Three gear stages of a 500 kg chain hoist run inside this part, between the hoist's body and a lid. Depths (mm) run from its end at the body; places are (back, up) from the main axis.
- Main axis: 76.8 mm gear at 1.1 to 23.1; bearing 6000 at 30.6 to 38.6.
- Second shaft, (-36.1, 29.3): bearing 6002 at 27.6 to 36.6; 53.2 mm gear at 40.1 to 54.1.
- Clutch shaft, (-33.2, -2.1): bearing 609 at 31.6 to 38.6, the most heavily loaded, with up to 1.6 kN; 59.6 mm gear at 63.1 to 73.1. These are the places with new clutch linings; as they wear, the clutch's nut draws the shaft and its 609 up to 1.5 toward the lid.
- Lid, with its gasket, from 91.2.
- M5 screws run from lid to body at (27, -39), (2, 51), (39.5, 26) and (-49, -36.5), the first two through 8 mm dowel sleeves at both joints. An M4 lid screw stands at (-58.5, 52).
- All stages share 0.12 l of grease.
- A cover stands 68.8 in front of the main axis.
- 5,000 a year.

All three bearings lie at nearly the same depth, so one wall across the case can carry them. It is 3 mm thick, with hubs 8 mm high, and divides the case into two rooms. Each room opens to its own end, so a die's two cores can form both. With 5,000 a year that makes A380 die casting the natural choice.

The outline wraps closely round the three gears and leaves the cover clear. Draft makes the side walls thickest, about 4.7 mm, at the middle wall, where the bearing loads come in. They are 4 mm at the body and 2.7 mm at the lid. The most heavily loaded seat bears 1,600 / (24 x 7) = 10 N/mm² with new clutch linings. With its bearing drawn out by 1.5 mm it bears 1,600 / (24 x 6) = 11 N/mm², still far below the 160 N/mm² or so at which A380 yields. If that bearing started level with its hub's face, at 38.6, it would touch the 53.2 mm gear at 1.5 mm. So its seat is 1 mm deeper, 8.7 mm instead of 7.7 mm, and the clutch shaft's designer is asked to move the bearing's shoulder and journal 1 mm toward the body, which puts the bearing at 30.6 to 37.6 with new linings. Bearing and gear then stay 1 mm apart at the full 1.5 mm, and 2.3 mm of the wall is left behind the seat.

Two windows, 12 mm wide, pierce the middle wall: the lower lets grease through, the upper air.

The shafts also have bearings in body and lid, so the case has to line up with both. Each end has two bored seats for dowel sleeves, and two of the M5 screws pass through them.

The model, in build123d:

```python
"""Gear case. Two rooms that share their grease; the wall between them carries three bearings.

From the main axis x runs back and y up; z runs toward the lid, and the end at the body lies at z = 29.9.
"""

import math
from functools import cache
from build123d import *

DRAFT, BLEND, CORNER = 2, 1.2, 2.7  # die castings: draft of cores and bosses, radius at their roots, and in plan
DIE_STOCK = 0.5
BODY_Y = 84
BEARINGS = {"6005": (25, 47, 12), "6003": (17, 35, 10), "6201": (12, 32, 10), "6002": (15, 32, 9), "6000": (10, 26, 8), "609": (9, 24, 7), "608": (8, 22, 7), "626": (6, 19, 6)}
SEAT_GRIP = 0.015
SEAT_PLAY = 0.012
HOUSED = ("608", "626", "6201")  # these are pressed into their seats and slide on their journals; the others are pressed onto their shafts and slide into their seats
LEAD_IN = 0.5
STAGE_1, STAGE_2, STAGE_3 = (0.7, 11, 84), (1, 11, 52), (1.5, 12, 50)
CENTRES_1, CENTRES_2, CENTRES_3 = (m * (pinion + wheel) / 2 for m, pinion, wheel in (STAGE_1, STAGE_2, STAGE_3))
SECOND_ANGLE = 141
CLUTCH_ANGLE = SECOND_ANGLE + math.degrees(math.acos((CENTRES_1**2 + CENTRES_3**2 - CENTRES_2**2) / (2 * CENTRES_1 * CENTRES_3)))
SECOND_AT = (CENTRES_3 * math.cos(math.radians(SECOND_ANGLE)), CENTRES_3 * math.sin(math.radians(SECOND_ANGLE)))
CLUTCH_AT = (CENTRES_1 * math.cos(math.radians(CLUTCH_ANGLE)), CENTRES_1 * math.sin(math.radians(CLUTCH_ANGLE)))
CASE_X, MID_X, MID_WEB, MID_END, LID_X = 29.5, 57.5, 3, 68.5, 121.5
LID_GASKET = 0.4
CASE_FOOT, CASE_END = CASE_X + LID_GASKET, LID_X - LID_GASKET  # the case has a gasket at each end
FLOAT, SUNK = 0.7, 1  # the 609 has this room behind it, and starts so far below its hub's face that it clears the 53.2 gear when drawn out by 1.5
CASE_ROOM = [((0, 0), 40), (SECOND_AT, 27.2), (CLUTCH_AT, 30.2)]  # round the three wheels
CASE_SCREWS = [(27, -39), (2, 51), (39.5, 26), (-49, -36.5)]  # the first two pass through dowel sleeves
SLEEVE_D = 8
SLEEVE_SLIP = 8.04
SLEEVE_DEEP = 4.2
CASE_WALL, CASE_COLUMN, CASE_EAR = 5, 13.6, 10.3  # at the foot
LID_SCREW = (-58.5, 52)
LID_THREAD = 11
GREASE_WAYS, GREASE_WAY_D = [(0, -30), (10, 28)], 12  # through the case's middle wall, for grease below and air above
UP = (Align.CENTER, Align.CENTER, Align.MIN)
CUT = Mode.SUBTRACT
COARSE = {2.5: 0.45, 3: 0.5, 4: 0.7, 5: 0.8, 6: 1, 8: 1.25}


def slope(degrees):
    return math.tan(math.radians(degrees))


def polar(radius, degrees):
    return radius * math.cos(math.radians(degrees)), radius * math.sin(math.radians(degrees))


def post(places, d, root, tip, draft=0, mode=Mode.ADD):
    """Bosses, cores or holes along z, d across at the tip and wider at the root by their draft."""
    wide = d + 2 * abs(tip - root) * slope(draft)
    with Locations(*[(*at, min(root, tip)) for at in places]):
        if draft:
            Cone(*((wide / 2, d / 2) if root < tip else (d / 2, wide / 2)), abs(tip - root), align=UP, mode=mode)
        else:
            Cylinder(d / 2, abs(tip - root), align=UP, mode=mode)


def tapped(places, d, mouth, end):
    """Blind tapped holes along z; the drill goes two pitches further."""
    way = math.copysign(1, end - mouth)
    post(places, d, mouth, end, mode=CUT)
    post(places, d - COARSE[d], mouth, end + way * 2 * COARSE[d], mode=CUT)


def drafted(outline, wide, narrow, angle=DRAFT, mode=Mode.ADD):
    """Extrudes an outline, with draft, from the height at which it is widest."""
    prism = Solid.extrude(outline.face(), (0, 0, narrow - wide))
    walls = prism.faces().filter_by(Plane.XY, reverse=True)
    add(Pos(0, 0, wide) * prism.draft(walls, Plane((0, 0, 0), z_dir=(0, 0, narrow - wide)), angle), mode=mode)


def corners(sketch):
    """The sharp corners of a sketch."""
    ends = [(edge @ at, edge % at) for edge in sketch.edges() for at in (0, 1)]
    ways = lambda vertex: [along for at, along in ends if (at - Vector(vertex)).length < 0.001]
    return [vertex for vertex in sketch.vertices() if Vector.cross(*ways(vertex)).length > 0.02]


def blend(part, z, radius=BLEND):
    """Rounds the roots of the walls, ribs and bosses that stand on the floor at z."""
    body, roots = part.part, []
    for floor in body.faces().filter_by(Plane.XY).filter_by_position(Axis.Z, z - 0.001, z + 0.001):
        standing = {edge for face in body.faces() if (face.center().Z - z) * floor.normal_at().Z > 0.01 for edge in face.edges()}
        roots += [edge for edge in floor.edges() if edge in standing]
    add(body.fillet(radius, roots), mode=Mode.REPLACE)


def faced(low, high):
    """Takes off the stock below and above these heights."""
    with Locations((0, 0, low)):
        Box(4 * BODY_Y, 4 * BODY_Y, high - low, align=UP, mode=Mode.INTERSECT)


def seat_diameter(name):
    return BEARINGS[name][1] + (-SEAT_GRIP if name in HOUSED else SEAT_PLAY)


def bearing_seat(at, name, mouth, floor):
    post([at], seat_diameter(name), mouth, floor, mode=CUT)
    post([at], seat_diameter(name), mouth, mouth + math.copysign(LEAD_IN, floor - mouth), 45, CUT)


def cored(places, d, mouth, end, draft=3, tip=0.8):
    """Cast holes, d across at the mouth; a blind one has a rounded tip."""
    with BuildPart(mode=Mode.PRIVATE) as pin:
        post([(0, 0)], d - 2 * abs(end - mouth) * slope(draft), mouth, end, draft)
        if tip:
            fillet(pin.edges().filter_by(GeomType.CIRCLE).sort_by(SortBy.RADIUS)[0], tip)
    with Locations(*places):
        add(pin.part, mode=CUT)


def hubs_outline(*hubs):
    """Bearing hubs, (place, diameter), that run into each other."""
    with BuildSketch() as outline:
        for at, d in hubs:
            with Locations(at):
                Circle(d / 2)
        fillet(corners(outline), CORNER)
    return outline.sketch


def case_outline(grow, column=0.0, ear=0.0):
    """The gear case's room, grown all round, with screw columns and the lid screw's ear of those diameters or, if they are negative, less them."""
    circles = [(Vector(*at), r + grow) for at, r in CASE_ROOM]
    normals = [math.degrees(math.atan2((b - a).Y, (b - a).X) - math.acos((ra - rb) / (b - a).length)) for (a, ra), (b, rb) in zip(circles, circles[1:] + circles[:1])]
    with BuildSketch() as outline:
        with BuildLine():
            for k, (at, r) in enumerate(circles):
                following, next_r = circles[(k + 1) % len(circles)]
                CenterArc(at, r, normals[k - 1], (normals[k] - normals[k - 1]) % 360)
                Line(at + Vector(*polar(r, normals[k])), following + Vector(*polar(next_r, normals[k])))
        make_face()
        if column:
            for places, d in ((CASE_SCREWS, column), ([LID_SCREW], ear)):
                with Locations(*places):
                    Circle(abs(d) / 2, mode=Mode.ADD if d > 0 else CUT)
            offset(amount=math.copysign(CORNER, column))
            offset(amount=-math.copysign(CORNER, column))
    return outline.sketch


CASE_SEATS = [(SECOND_AT, "6002", MID_X, 1), (CLUTCH_AT, "609", MID_END, -1), ((0, 0), "6000", MID_END, -1)]  # place, bearing, mouth, way in


@cache
def gear_case_casting():
    foot, top, floor = CASE_FOOT - DIE_STOCK, CASE_END + DIE_STOCK, MID_X + MID_WEB
    with BuildPart() as case:
        drafted(case_outline(CASE_WALL, CASE_COLUMN, CASE_EAR), foot, top, 0.6)
        drafted(case_outline(1), foot, MID_X, mode=CUT)
        drafted(case_outline(1.4), top, floor, 1.3, CUT)
        drafted(hubs_outline(*[(at, BEARINGS[name][1] + 9) for at, name, *_ in CASE_SEATS]), floor, MID_END, 3)
        blend(case, MID_X)
        blend(case, floor)
        for at, name, mouth, way in CASE_SEATS:
            _, outside, width = BEARINGS[name]
            cored([at], outside - DIE_STOCK, mouth, mouth + way * (width - DIE_STOCK), 4)
            cored([at], outside - 3.5, mouth, mouth + way * (MID_END - MID_X), 4, 0)
        cored(GREASE_WAYS, GREASE_WAY_D, floor, MID_X, 6, 0)
        for end in (foot, top):
            cored(CASE_SCREWS, SLEEVE_D - DIE_STOCK, end, (foot + top) / 2, 1.2, 0)
    return case.part


casting = gear_case_casting()
with BuildPart() as case:
    add(casting)
    faced(CASE_FOOT, CASE_END)
    for at, name, mouth, way in CASE_SEATS:
        bearing_seat(at, name, mouth, mouth + way * (BEARINGS[name][2] + (SUNK + FLOAT) * (at == CLUTCH_AT)))
    tapped([LID_SCREW], 4, CASE_END, CASE_END - LID_THREAD)
    post(CASE_SCREWS[:2], SLEEVE_SLIP, CASE_FOOT, CASE_FOOT + SLEEVE_DEEP, mode=CUT)
    post(CASE_SCREWS[:2], SLEEVE_D, CASE_END, CASE_END - SLEEVE_DEEP, mode=CUT)

result = case.part
```
